A drone sprays by dropping liquid onto a spinning disc that throws it off as fine drops. Design that disc.

- It sits on an upright 6 mm shaft with a flat 2 mm from the axis. The seat is 12 mm long, and an M4 nut holds the disc from below.
- Liquid falls from above, 13 mm from the axis. The feed's face is 15 mm above the disc's lower seat and must not be touched.
- Flow and speed: 10 L/min up to 9,600 rpm; 2.8 L/min at 18,000 rpm.
- The motor gives 0.25 N·m.
- The liquid must reach full rim speed and leave evenly all round.
- Pesticides and fertiliser, -10 to 50 °C.
- 4,000 a year, replaceable in the field.

The motor's torque limits the diameter. Bringing 0.167 kg/s up to rim speed takes ṁωr²: at 9,600 rpm and 36 mm radius that is 0.22 N·m. With 40 mm it would be 0.27, more than the motor has. So the disc is 72 mm across.

I mould it in nylon with 30 % glass. At 18,000 rpm the rim runs at 68 m/s, which makes only about 6 MPa of hoop stress.

The flat middle, out to 18 mm, catches the liquid. From there the 2.5 mm floor rises 3 mm to the rim. Twenty-four thin vanes carry the liquid round, since on a smooth floor it would slip. Between their outer ends stand 24 teeth, and the liquid leaves through the gaps.

The vanes start 22 mm from the axis and run on between the teeth to 35.6 mm. If they stopped at 30 mm, in line with the gaps, nothing would push the liquid round over the last 6 mm, and it would leave with only 30²/36², or 69 %, of the rim's speed. At 35.6 mm it is 98 %, which I take as full.

To leave evenly, the liquid must also arrive evenly, and that is up to the feed. If it falls at one place, nearly half of it meets the vanes within a quarter of the circle, and it all takes about the same time to the rim, so nearly half leaves over a quarter too. I therefore ask the feed's designer for a ring channel with six 3 mm holes, 60° apart and 13 mm from the axis. If each jet spreads alike in all directions where it lands, the flow into the vanes then varies by about (13/22)⁶, or 4 %, either way. Until the feed has these holes, the disc sprays unevenly.

Hub and teeth are 12 mm high and stay 3 mm under the feed. The bore has a moulded flat, so no key is needed. Vanes and teeth have 1° of draft and release straight up.

CAD program (build123d, mm):

```python
"""Atomizer disc. A dish with 24 vanes that fling the liquid through the teeth of its rim: 10 L/min up to 9600 rpm, 2.8 L/min at 18000.

Its lower seat lies at z = -296, since z counts upward from the axis of the drone's arm above it."""

import math
from build123d import *

DISC_D = 72
DISC_Z = -296
CUT = Mode.SUBTRACT


def sin(a):
    return math.sin(math.radians(a))


def cos(a):
    return math.cos(math.radians(a))


def tan(a):
    return sin(a) / cos(a)


def polar(r, a, centre=(0, 0)):
    return (centre[0] + r * cos(a), centre[1] + r * sin(a))


def outline(points, plane=Plane.XY):
    """A closed sketch; a third number rounds that corner."""
    area = sum(a[0] * b[1] - a[1] * b[0] for a, b in zip(points, [*points[1:], points[0]]))
    with BuildSketch(plane) as sketch:
        Polygon(*[p[:2] for p in (points if area > 0 else points[::-1])], align=None)
        for x, y, r in (p for p in points if len(p) > 2):
            fillet(sketch.vertices().sort_by_distance((x, y, 0))[0], r)
    return sketch.sketch


def revolved(points):
    return Solid.revolve(outline(points, Plane.XZ).face(), 360, Axis.Z)


def spun(points, at=Location(), mode=Mode.ADD):
    """Revolves an outline of (radius, height) about the z axis of at."""
    add(revolved(points).moved(at), mode=mode)


def rib(a, b, t, z0, z1, draft=1, shorter=0, mode=Mode.ADD):
    """A drafted wall from a to b, t thick at z0; at z1 it ends so much short of b."""
    a, b = Vector(*a), Vector(*b)
    along, lean = (b - a).normalized(), abs(z1 - z0) * tan(draft)
    across = Vector(-along.Y, along.X)
    rims = [Wire.make_polygon([p + across * s * w + Vector(0, 0, z) for p, s in ((start, 1), (start, -1), (end, -1), (end, 1))])
            for z, w, start, end in ((z0, t / 2, a, b), (z1, t / 2 - lean, a + along * lean, b - along * (lean + shorter)))]
    add(Solid.make_loft(rims, True), mode=mode)


DISC_HUB, DISC_SHAFT = 12, 6

r = DISC_D / 2
with BuildPart() as disc:
    spun([(0, DISC_Z), (18, DISC_Z), (r, DISC_Z + 3), (r, DISC_Z + 5.5), (18, DISC_Z + 2.5), (5.7, DISC_Z + 2.5), (5.5, DISC_Z + DISC_HUB), (0, DISC_Z + DISC_HUB)])
    with PolarLocations(0, 24):
        rib((22, 0), (r - 0.4, 0), 1.4, DISC_Z + 3, DISC_Z + 9)  # out between the teeth; its foot stays within the rising floor
        rib(polar(r - 3, 7.5), polar(r - 0.4, 7.5), 4, DISC_Z + 4, DISC_Z + 12)
    with BuildSketch(Plane.XY.offset(DISC_Z)):
        Circle(DISC_SHAFT / 2 + 0.03)
        with Locations((4.03, 0)):
            Rectangle(4, 8, mode=CUT)
    extrude(amount=DISC_HUB, taper=-0.6, mode=CUT)

result = disc.part
```
